Design the stub axle that carries and drives one wheel of a 47 kg rover. z = 0 is the outer face of the outer bearing; the wheel is at +z.

1. Two 6004 bearings (20 x 42 x 12, inner ring 27 outside): centres at z -6 and -80.5. Their inner rings are clamped, with the parts between them, by an M8 screw and a washer at the inner end.
2. Chain wheel hub: bore 20.02, z -57 to -29, parallel key 6 x 6 x 20.
3. Wheel hub: bore 32.2, z 16.5 to 114.5, with a 10.2 mm cross hole at z 104.5.
4. Loads: 470 N radial at z 58.5 with the rover's whole weight on one wheel, and more for a moment in a drop; 17 N m peak torque. The rover steers by skidding, so the ground also pushes sideways on the tyre, 160 mm from the axis, with up to about 0.8 of the wheel's load.
5. The bearings, hub and spacers slide on from the inner end. The wheel must come off after years in mud.
6. 48 a year.

The worst bending is at the outer bearing. The weight gives 470 · 64.5 = 30 N m, and a sideways skid on that one wheel adds 0.8 · 470 · 160 = 60 N m. Together that is 90 N m, or 115 MPa in a 20 mm shaft. C45 bar yields at about 300 MPa, so it carries that 2.6 times over, and it resists wear at the key. It is turned, then milled for the keyway and cross hole, and blackened.

The inner 85.5 mm is one plain journal of 19.99 mm, so everything slides on from that end. It stops 1 mm short of the inner bearing's face, so the M8 screw's washer clamps the rings and not the shaft. A 25 mm shoulder, 5 mm long, stops the outer bearing. It is smaller than the 27 mm ring, so it can't touch the seal.

Outside, the body is 32 mm for the wheel. It is waisted to 22 mm between two lands, so the hub bears at its ends and there is less surface to seize. The outer land holds the 10.2 mm cross hole, away from the highest bending.

CAD program (CadQuery, mm):

```python
"""Axle. z = 0 is the shoulder that bears on the outer bearing; the wheel is at +z."""

import math
import cadquery as cq

SHEET = 3
PITCH = {3: 0.5, 4: 0.7, 5: 0.8, 6: 1, 8: 1.25}
HUB_OUT = 56
TRACK_HALF = 304
HUB_BOLT_HOLE = 10.2
HUB_BOLT_X = 350
COVER_HALF = 231
COVER_PLAY = 0.5
TUB_HALF = COVER_HALF - SHEET - COVER_PLAY
INNER_X = 177
BEARING_BORE = 20
BEARING_W = 12
HOUSING_L = 18
AXLE_D, AXLE_SHOULDER_D, AXLE_SHOULDER_L, AXLE_THREAD, AXLE_THREAD_L, AXLE_DRILL_L = 32, 25, 5, 8, 18, 24
AXLE_SEAT_X = TUB_HALF + HOUSING_L
WAIST_D, WAIST_X, WAIST_ANGLE = 22, (274, 340), 25  # the wheel's hub bears on a land at each end
JOURNAL_D = BEARING_BORE - 0.01  # the inner rings slide on, and the end screw clamps them
AXLE_IN, AXLE_OUT = INNER_X - HOUSING_L + 1 - AXLE_SEAT_X, TRACK_HALF + HUB_OUT - 0.5 - AXLE_SEAT_X  # from the shoulder
KEY_W, KEY_L, KEY_DEPTH = 6, 20, 3.5  # DIN 6885 A
CARRIER_L = 28
SHIM = (20, 28, 0.5)  # DIN 988, chosen from 0.1 to 1 to suit the welded walls; it lies behind the inner bearing, which goes on last
SPACER_L = (TUB_HALF - INNER_X + 2 * (HOUSING_L - BEARING_W) - CARRIER_L - SHIM[2]) / 2
SPROCKET_X = INNER_X - HOUSING_L + BEARING_W + SHIM[2] + SPACER_L
KEY_X = SPROCKET_X + CARRIER_L / 2


def turned(corners):
    """A round piece about the z axis, from the corners (radius, z) of half its section."""
    return cq.Workplane("XZ").polyline(corners).close().revolve(360, (0, 0, 0), (0, 1, 0))


def axle_waist():
    """Diameter and z of each corner of the relief inside the wheel's hub."""
    ramp, (near, far) = (AXLE_D - WAIST_D) / 2 / math.tan(math.radians(WAIST_ANGLE)), [x - AXLE_SEAT_X for x in WAIST_X]
    return [(AXLE_D, near), (WAIST_D, near + ramp), (WAIST_D, far - ramp), (AXLE_D, far)]


seat, shoulder, body = JOURNAL_D / 2, AXLE_SHOULDER_D / 2, AXLE_D / 2
waist = [(d / 2, z) for d, z in axle_waist()]
axle = turned([(0, AXLE_IN), (seat - 1, AXLE_IN), (seat, AXLE_IN + 1), (seat, 0), (shoulder, 0), (shoulder, AXLE_SHOULDER_L), (body - 1, AXLE_SHOULDER_L), (body, AXLE_SHOULDER_L + 1), *waist, (body, AXLE_OUT - 1), (body - 1, AXLE_OUT), (0, AXLE_OUT)])
core = (AXLE_THREAD - PITCH[AXLE_THREAD]) / 2
tapped = turned([(0, AXLE_IN), (AXLE_THREAD / 2, AXLE_IN), (AXLE_THREAD / 2, AXLE_IN + AXLE_THREAD_L), (core, AXLE_IN + AXLE_THREAD_L), (core, AXLE_IN + AXLE_DRILL_L), (0, AXLE_IN + AXLE_DRILL_L + core * math.tan(math.radians(31)))])
keyway = (  # DIN 6885 keyway
    cq.Workplane("YZ", origin=(BEARING_BORE / 2 - KEY_DEPTH, 0, KEY_X - AXLE_SEAT_X))
    .slot2D(KEY_L, KEY_W, 90)
    .extrude(KEY_W)
)
bolt_hole = (
    cq.Workplane("YZ", origin=(0, 0, HUB_BOLT_X - AXLE_SEAT_X))
    .circle(HUB_BOLT_HOLE / 2)
    .extrude(AXLE_D, both=True)
)
axle = axle.cut(tapped)  # for the end screw
axle = axle.cut(keyway).cut(bolt_hole)

result = axle
```
